- Fixed cover behind a robot's hinged lid. It hides the hinges and continues the lid's domed surface; removable for service by prising.
- Datum: robot's centre at floor level, y rearward, z up.
- Deck: z 74.2, 3 thick. Rim's inner foot: radius 163.2. Lid: radius 159, rear edge at y 104.6, top surface falling from z 80.6 at radius 58 to 76.7 at 159.
- Scanner collar to clear: radius 44 about (0, 97).
- Hinge axis: y 118, z 68.9. At x ±87 the lid's necks, inside radius 14.8, swing 91° up and over the front edge.
- Hinge screw heads below reach z 74.7; those of the scanner's cover, at (-45, 135) and (61, 135), reach z 74.8.
- Deck holes: 2.7 diameter at (±42, 147.5).
- Deck slots: 6.8 wide, front faces at y 148.85 (x ±14) and y 129.85 (x ±78), 2.45 long at their catch edges underneath (z 65), and 0.12 tighter on each side at the top.
- Household dust and handling; 100,000 yearly.

The swinging necks decide the front edge. A square edge would reach 15.6 mm from the hinge axis at its top and foul their 14.8 mm inside radius. Bevelled back by 25°, it stays within about 14.3 mm. At the deck it leaves a 0.6 mm seam to the lid.

The dome and outer radius match the lid, so the two read as one surface. ABS gives the same gloss and is elastic enough for snap hooks.

Two 2.5 mm pegs locate the piece and four hooks hold it. Each hook is 6 mm wide and 1.4 mm thick at the root, with a 0.7 mm barb. Entering its slot it bends up to 0.7 mm over about 11 mm, a strain of about 1.2 %. The barbs' upper faces slope, so the trim lets go when prised. One comb-shaped slide can form all four.

CAD program (build123d, mm):

```python
"""Rear trim."""

from functools import cache
from math import atan2, degrees, dist, hypot, radians, tan
from build123d import *

def bearing_of(a, b):
    """The direction from a to b, in degrees."""
    return degrees(atan2(b[1] - a[1], b[0] - a[0]))


def pair(*spots):
    """Each spot and its twin on the robot's other side."""
    return [(side * x, y) for x, y in spots for side in (1, -1)]


DRAFT = 0.75
WALL = 3.0  # chassis floor and deck
DECK_Z = 74.2
DECK_UNDER = DECK_Z - WALL
LID_R, LID_WALL = 159, (3.8, 2.1)  # its wall thins toward the edge
DOME_Z, DOME_R = 81.2, 2800  # crown of the lid's sphere, and its radius
DISH_R, DISH_Z = 58, 80.1  # the flat in the lid's middle
SEAM_Y, SEAM, SEAM_BEVEL = 104.5, 0.7, 25  # between lid and rear trim
TRIM_PEGS, TRIM_PEG = pair((42, 147.5)), 2.5
TRIM_HOOKS, TRIM_HOOK, TRIM_BARB, TRIM_CATCH_Z = pair((14, 149), (78, 130)), (6, 1.4), 0.7, 65
TURRET = (0, 97)
COLLAR_R = 44
CUT = Mode.SUBTRACT


def lean(height, draft=DRAFT):
    return abs(height) * tan(radians(draft))


def rect(x0, x1, y0, y1, grow=0):
    return [(x0 - grow, y0 - grow), (x1 + grow, y0 - grow), (x1 + grow, y1 + grow), (x0 - grow, y1 + grow)]


def centred(wide, long, at=(0, 0), grow=0):
    return rect(at[0] - wide / 2, at[0] + wide / 2, at[1] - long / 2, at[1] + long / 2, grow)


def outline(corners, radius=0):
    """A polygon with round corners; a corner's third number is its own radius."""
    with BuildSketch() as sketch:
        Polygon(*[corner[:2] for corner in corners], align=None)
        for x, y, *own in corners:
            if size := own[0] if own else radius:
                fillet(sketch.vertices().sort_by_distance((x, y, 0))[0], size)
    return sketch.face()


def slab(shape, z0, z1, radius=0, draft=DRAFT, mode=Mode.ADD, on=Plane.XY, edge=0):
    """Extrudes an outline from z0 to z1; it narrows toward z1 by the draft, and its edge there may be rounded."""
    face = shape if isinstance(shape, Face) else outline(shape, radius)
    solid = extrude(face, abs(z1 - z0), dir=(0, 0, 1), taper=draft, mode=Mode.PRIVATE)
    if edge:
        solid = solid.fillet(edge, solid.faces().sort_by(Axis.Z)[-1].edges())
    add(on.location * Pos(0, 0, z0) * (solid if z1 > z0 else solid.mirror(Plane.XY)), mode=mode)


def turned(profile, *spots, start=0, arc=360, mode=Mode.ADD, on=Plane.XY):
    """Revolves a profile of (radius, z) about an upright axis at each spot, or at the origin."""
    solid = revolve(Plane.XZ * outline(profile), Axis.Z, arc, mode=Mode.PRIVATE)
    add([on.location * Pos(*spot[:2]) * Rot(0, 0, start) * solid for spot in spots or [(0, 0)]], mode=mode)


def pegs(spots, d, z0, z1, draft=DRAFT, mode=Mode.ADD, on=Plane.XY, edge=0):
    """Round bosses, or cored holes, of diameter d at z1, where the edge may be rounded; they widen toward z0 by the draft."""
    turned([(0, z0), (d / 2 + lean(z1 - z0, draft), z0), (d / 2, z1, edge), (0, z1)], *spots, mode=mode, on=on)


def dome(radius):
    return DOME_Z - radius**2 / (2 * DOME_R)


def meridian(a, b):
    """The arc from a to b of a sphere about the upright axis."""
    centre = (hypot(*a) ** 2 - hypot(*b) ** 2) / (2 * (a[1] - b[1]))
    start, end = (bearing_of((0, centre), at) for at in (a, b))
    CenterArc((0, centre), dist(a, (0, centre)), start, end - start)


LID_UNDER, LID_FOOT = dome(DISH_R) - LID_WALL[0], LID_R - 2.5


def underside():
    """The line of the lid's underside, from its middle to the foot of its skirt."""
    under = [(r, dome(r) - thick) for r, thick in zip((DISH_R, LID_R - 3), LID_WALL)]
    Line((0, LID_UNDER), under[0])
    meridian(*under)
    Line(under[-1], (LID_FOOT, DECK_Z))


def crown():
    """The domed plate from which lid and rear trim are cut."""
    with BuildPart() as plate:
        with BuildSketch(Plane.XZ):
            with BuildLine():
                Polyline((DISH_R, dome(DISH_R)), (DISH_R - 4, DISH_Z), (0, DISH_Z), (0, LID_UNDER))
                underside()
                Polyline((LID_FOOT, DECK_Z), (LID_R, DECK_Z), (LID_R - 0.1, dome(LID_R) - 0.5), (LID_R - 0.7, dome(LID_R - 0.7)))
                meridian(*[(r, dome(r)) for r in (LID_R - 0.7, DISH_R)])
            make_face()
        revolve(axis=Axis.Z)
        turret_opening()
    return plate.part


def turret_opening(mode=CUT):
    pegs([TURRET], 2 * COLLAR_R + 1.3, DOME_Z, DECK_Z, draft=1, mode=mode)


def before_trim(mode=CUT):
    """All that lies ahead of the trim's edge, which is bevelled so that the lid's edge swings clear."""
    slab(rect(-200, 200, -200, SEAM_Y + SEAM, lean(DOME_Z - DECK_Z, SEAM_BEVEL)), DOME_Z, DECK_Z, draft=SEAM_BEVEL, mode=mode)


@cache
def make_rear_trim():
    with BuildPart() as trim:
        add(crown())
        before_trim()
        root = dome(LID_R) - 0.7
        turned([(0, root), (TRIM_PEG / 2 + lean(root - DECK_UNDER), root), (TRIM_PEG / 2, DECK_UNDER), (TRIM_PEG / 2 - 0.4, DECK_UNDER - 0.8), (0, DECK_UNDER - 0.8)], *TRIM_PEGS)
        with BuildPart(mode=Mode.PRIVATE) as hook:  # its ramp lets go when the trim is prised up
            wide, thick, z = *TRIM_HOOK, TRIM_CATCH_Z
            slab([(0, root), (0, z + 0.15), (-TRIM_BARB, z - 0.65), (-TRIM_BARB, z - 1.1), (0.4, z - 3), (thick - 0.2, z - 3), (thick, root)], -wide, wide, draft=0, on=Plane.YZ)
            slab(centred(wide, 10), root, z - 3, mode=Mode.INTERSECT)
        with Locations(*TRIM_HOOKS):
            add(hook.part)
    return trim.part


result = make_rear_trim()
```
